The forearm of a welding robot ends in a fork with belt drives on both outer flanks. Each flank needs a removable cover. Datum: the wrist axis on the flank; lengths count backward.
- The flank is flat from 48 mm ahead of the datum to 385 mm behind it. It is about 98 mm high at the datum and 110 mm at 330 mm, and can be tapped M4 near its edges.
- To be covered: an 81 mm round recess at the datum; pulleys and shaft ends 24 mm high at 0, 174 and 264 mm; a belt tensioner 20 mm high that reaches 346 mm back.
- The fork swings close to workpieces, so the cover should stand out no more than 33 mm and have no sharp edges.
- Spatter, dust and splashed coolant: IP65.
- It comes off for belt service.
- 800 a year, two per robot.

Spatter and knocks rule out a thin plastic shell, so I cast it in A356 with 4 mm walls. The outline is a string round two circles, 47 mm radius at the wrist and 53 at the back, 430 mm long in all. It stays on the flank and still clears the round recess.

The shell is 29 mm high and stands 1 mm off the flank, so its ceiling is at 26 mm, 2 mm over the shaft ends. Walls have 3° of draft, and a 17 mm radius rounds the outer edge.

Six M4 screws hold it, and round the wrist end some 260 mm of rim has none. A hard gasket would leak there, so the rim is made for 1.5 mm closed-cell foam. Lands 7 mm across stand 1 mm proud round the screws and stop the cover when the foam is squeezed to 1 mm. The screw heads sit deep in cast posts, out of the spatter. Their counterbores cut into the 17 mm rounding, though, and would leave a sharp lip of 30 to 37° on the outer side of each, so each mouth has a 0.5 mm radius. The lip still stands 1.7 mm higher than the screw head. Rim and lands are milled, as the sand-cast face is too rough to seal on.

CAD program (build123d, mm):

```python
"""Side cover. The wrist axis is at x = y = 0, and x counts forward, so places behind it are negative.
The milled rim lies on z = 0, 1 mm off the flank, and z points away from the fork."""

import math
from typing import NamedTuple
from build123d import *

SHOULDER_X, SHOULDER_Z = 100, 430  # only for BOOT, another cover's outline
X, Y, Z = Vector(1, 0, 0), Vector(0, 1, 0), Vector(0, 0, 1)
STOCK = 2.5
LEAD_IN = 0.5
FOAM_SET = 1
LAND = {4: 7, 5: 8.5}
PITCH = {3: 0.5, 4: 0.7, 5: 0.8, 6: 1, 8: 1.25, 10: 1.5, 12: 1.75}
CLEARANCE = {3: 3.4, 4: 4.5, 5: 5.5, 6: 6.6, 8: 9, 10: 11, 16: 18}
COUNTERBORE = {3: 6.5, 4: 8, 5: 10, 6: 11, 8: 15, 10: 18, 16: 32}


class Cut(NamedTuple):
    """Like holes, seats or faces: where their mouths lie, and the way that they open."""
    kind: str
    at: list
    out: Vector
    d: float | tuple
    depth: float
    head: tuple = (0, 0)  # counterbore: across, deep
    through: bool = False
    lead: float = LEAD_IN


def clear(at, out, screw, depth, sunk=0):
    return Cut("drilled", at, out, CLEARANCE[screw], depth, (COUNTERBORE[screw] * bool(sunk), sunk), True)


def faced(at, out, size, stock=STOCK + 0.5):
    """A round or oblong patch that is milled flat, down to the point given."""
    return Cut("faced", [Vector(at) + out * stock], out, size, stock)


def both(size, centre=0):
    return centre - size, centre + size


def on_z(z, points):
    return [(x, y, z) for x, y in points]


def facing(at, out, across=None):
    """The plane at a point that looks along out."""
    return Plane(at, across or (Y if abs(Vector(out).X) > 0.9 else X), out)


def mount(at, out, across=None):
    return Location(facing(at, out, across))


def section_of(profile):
    """A face through (u, v), or (u, v, radius) where the corner is rounded."""
    points = [p[:2] for k, p in enumerate(profile) if p[:2] != profile[k - 1][:2]]
    face = Face(Wire.make_polygon(points))
    for p in profile:
        if len(p) > 2:
            face = face.fillet_2d(p[2], [min(face.vertices(), key=lambda v: math.dist((v.X, v.Y), p[:2]))])
    return face if face.normal_at().Z > 0 else -face


def turned(profile, plane=Plane.XY):
    """A body of revolution about the plane's normal, from (r, z) corners."""
    return Solid.revolve(Plane.XZ * section_of(profile), 360, Axis.Z).moved(Location(plane))


def rod(d, z0, z1, plane=Plane.XY):
    return Solid.make_cylinder(d / 2, abs(z1 - z0), plane.offset(min(z0, z1)))


def hull(circles, grow=0):
    """The face that a string encloses round circles (u, v, r), listed anticlockwise; a negative r is a hollow."""
    circles = [(Vector(u, v), r + grow) for u, v, r in circles]
    normals = []
    for (a, ra), (b, rb) in zip(circles, circles[1:] + circles[:1]):
        turn = math.atan2((b - a).Y, (b - a).X) - math.acos((ra - rb) / (b - a).length)
        normals.append(Vector(math.cos(turn), math.sin(turn)))
    edges = []
    for k, (centre, r) in enumerate(circles):
        before, after, (ahead, r_ahead) = normals[k - 1], normals[k], circles[(k + 1) % len(circles)]
        edges.append(Edge.make_tangent_arc(centre + before * r, Vector(-before.Y, before.X), centre + after * r))
        edges.append(Edge.make_line(centre + after * r, ahead + after * r_ahead))
    return Face(Wire(edges))


def corners(us, vs, r):
    """The corner circles of a rounded oblong."""
    (u0, u1), (v0, v1) = (min(us) + r, max(us) - r), (min(vs) + r, max(vs) - r)
    return [(u0, v0, r), (u1, v0, r), (u1, v1, r), (u0, v1, r)]


def prism(face, plane, height, draft=0, edge=0):
    """A face drawn out along the plane's normal (against it, if the height is negative), with draft and a rounded far edge."""
    way = 1 if height > 0 else -1
    face = face if face.normal_at().Z * way > 0 else -face
    solid = Solid.extrude_taper(face, Z * height, draft) if draft else Solid.extrude(face, Z * height)
    if edge:
        solid = solid.fillet(edge, solid.faces().sort_by(Axis.Z)[-1 if way > 0 else 0].edges())
    return solid.moved(Location(plane))


def drill_depth(cut):
    """Blind threads are drilled three pitches deeper."""
    return cut.depth + (3 * PITCH[cut.d] if cut.kind == "tapped" and not cut.through else 0)


def cutters(*cuts):
    """The room that cuts take out of a piece."""
    solids = []
    for cut in cuts:
        if isinstance(cut.d, tuple):
            tool = prism(hull(corners(both(cut.d[0] / 2), both(cut.d[1] / 2), 8)), Plane.XY, -cut.depth)
        else:
            r, (head, sunk) = cut.d / 2, cut.head
            mouth, foot = [(r, 0)], [(r, -cut.depth), (0, -cut.depth)]
            if cut.kind == "seat":
                mouth = [(r + cut.lead, 0), (r, -cut.lead)]
            elif cut.kind == "countersunk":
                mouth = [(head / 2, 0), (r, r - head / 2)]
            elif head:
                mouth = [(head / 2, 0), (head / 2, -sunk), (r, -sunk)]
            if drill_depth(cut) > cut.depth:
                core = r - PITCH[cut.d] / 2
                foot = [(r, -cut.depth), (core, -cut.depth), (core, -drill_depth(cut)), (0, -drill_depth(cut))]
            tool = turned([(0, 0), *mouth, *foot])
        solids += [tool.moved(mount(at, cut.out)) for at in cut.at]
    return solids


def machine(*cuts):
    """Takes cuts out of the piece that is being built."""
    add(cutters(*cuts), mode=Mode.SUBTRACT)


SHOULDER = (SHOULDER_X, SHOULDER_Z)
CAP_R = 88
COVER_WALL = 4
BOOT = [(*SHOULDER, 88), (-68, 408, -50), (-76, 304, 44), (-66, 258, 40), (56, 274, 58)]  # another cover's outline
COLLAR = [(-86, -44, 35), (184, -40, 25), (184, 40, 25), (-86, 44, 35)]
SIDE_H = 29
SIDE_COVER = [(-330, 0, 53), (0, 0, 47)]
SIDE_SCREWS = [(x, way * z) for x, z in ((-352, 39), (-219, 44), (-58, 41)) for way in (-1, 1)]
SIDE_HOLES = clear(on_z(SIDE_H, SIDE_SCREWS), Z, 4, SIDE_H + FOAM_SET, SIDE_H - 13)
SIDE_LANDS = (LAND[4], SIDE_SCREWS)
MOUTH_R = 0.5  # blunts the lip that each counterbore leaves in the rounding


def rim_face(circles):
    us, vs = [u + way * r for u, v, r in circles if r > 0 for way in (-1, 1)], [v + way * r for u, v, r in circles if r > 0 for way in (-1, 1)]
    return faced(((min(us) + max(us)) / 2, (min(vs) + max(vs)) / 2, 0), -Z, (max(us) - min(us) + 4, max(vs) - min(vs) + 4))


def tub(circles, height, edge, wall=0, draft=3):
    """A drafted shell's outside from its rim's stock up, or with wall the room inside it."""
    return prism(hull(circles, -wall), Plane.XY.offset(-STOCK), height + STOCK - wall, draft, edge - wall)


def screw_posts(holes, height):
    """Tapered posts from a cover's rim up into its wall."""
    r = holes.head[0] / 2 + 2.5
    return [turned([(0, -STOCK), (r, -STOCK), (r + 0.03 * height, height), (0, height)], Plane((x, y, 0))) for x, y, _ in holes.at]


def screw_lands(d, places):
    return [rod(d, -FOAM_SET, 0, Plane(at)) for at in on_z(0, places)]


def room_in(shells, holes, height):
    """A cover's core: its inside, less the screw posts."""
    with BuildPart() as room:
        add(shells)
        add(screw_posts(holes, height), mode=Mode.SUBTRACT)
    return room.part


def mouth_edges(edges, holes):
    """Where counterbores run out through a cover's outside: the edges on their walls that lie clear of their floors."""
    (head, sunk), found = holes.head, []
    for x, y, z in holes.at:
        on_wall = lambda p: abs(math.dist((p.X, p.Y), (x, y)) - head / 2) < 0.01 and p.Z > z - sunk + 1
        found += [edge for edge in edges if all(on_wall(edge @ t) for t in (0, 0.4, 1))]
    return found


def side_cover_casting():
    return tub(SIDE_COVER, SIDE_H, 17), room_in(tub(SIDE_COVER, SIDE_H, 17, COVER_WALL), SIDE_HOLES, SIDE_H)


CAP_RIM, BOOT_RIM, LID_FACE, SIDE_RIM = (rim_face(circles) for circles in ([(0, 0, CAP_R)], BOOT, COLLAR, SIDE_COVER))

outside, core = side_cover_casting()
with BuildPart() as cover:
    add(outside)
    add(core, mode=Mode.SUBTRACT)
    machine(SIDE_RIM)
    add(screw_lands(*SIDE_LANDS))
    machine(SIDE_HOLES)
    fillet(mouth_edges(cover.edges(), SIDE_HOLES), MOUTH_R)

result = cover.part
```
